Each upright fin of a drone's tail needs a spar that stands in the boom and carries the corner piece of the tailplane. Heights are along the fin, in mm, from the top of the boom at the rudder's hinge.

1. The boom is a 40 mm square tube with 16.25 mm holes through both walls, the lower wall between about -43 and -46.
2. A printed foot and two ribs, the last ending at 460, slide over the spar and are bonded to it; their bores are 16.1 mm.
3. The corner piece starts at 460 and has a 16.1 mm bore, 50.5 mm deep. A 4 mm spring pin crosses it at 498, from side to side.
4. Side load on the fin is 80 N, 230 above the boom.
5. Keep it light, since it sits at the tail's end. Salt air.
6. We need 60 a year.

The bores fix the outside at 16 mm, so the wall and the material are what I can choose. The load gives 80 x 0.23 = 18.4 N m at the boom. A 1.5 mm wall has a section modulus of 227 mm³, so the stress is 81 MPa. 7075 yields near 480, and the spare strength covers gusts and rough handling of the tail on the ground. A solid bar would weigh almost three times as much for a load that doesn't need it.

The tube is sawn 554 mm long. It runs from -44, where it just enters the boom's lower wall and so is held at two levels about 37 mm apart, to 510, which leaves about 0.5 mm at the end of the corner's bore.

One 4 mm hole goes through both walls, 12 mm from the top, for the spring pin. The bending there is small, so the hole costs nothing that matters. The lower end has no hole; it is bonded in the boom. Anodising protects the outside, but in a 13 mm bore this long it reaches only some way in from each end and leaves the middle bare to the salt air. So after anodising, thin epoxy primer is poured through the bore and drained, and the outside is wiped clean for the bonds.

The model, in OpenSCAD:

```openscad
// Fin tube.

$fn = 96;

FIN = [[8, -166, 14, 14], [460, -102, 12.5, 12.5]];
FIN_SPAR = [-55, 16, -44, 50];  // x, diameter, lower end and depth in the elbow
ELBOW_PIN = [4, 20, 12];  // pin, its length and distance from the tube's end

d = FIN_SPAR[1];
wall = 1.5;
start = FIN_SPAR[2];
end = FIN[1][0] + FIN_SPAR[3];
eps = 0.01;

module tube(d, wall, start, end) {
    translate([0, 0, start])
        linear_extrude(end - start)
            difference() {
                circle(d = d);
                circle(d = d - 2 * wall);
            }
}

module pin_hole() {
    translate([0, d / 2 + eps, end - ELBOW_PIN[2]])
        rotate([90, 0, 0])
            cylinder(d = ELBOW_PIN[0], h = d + 1);
}

difference() {
    tube(d, wall, start, end);
    pin_hole();
}
```
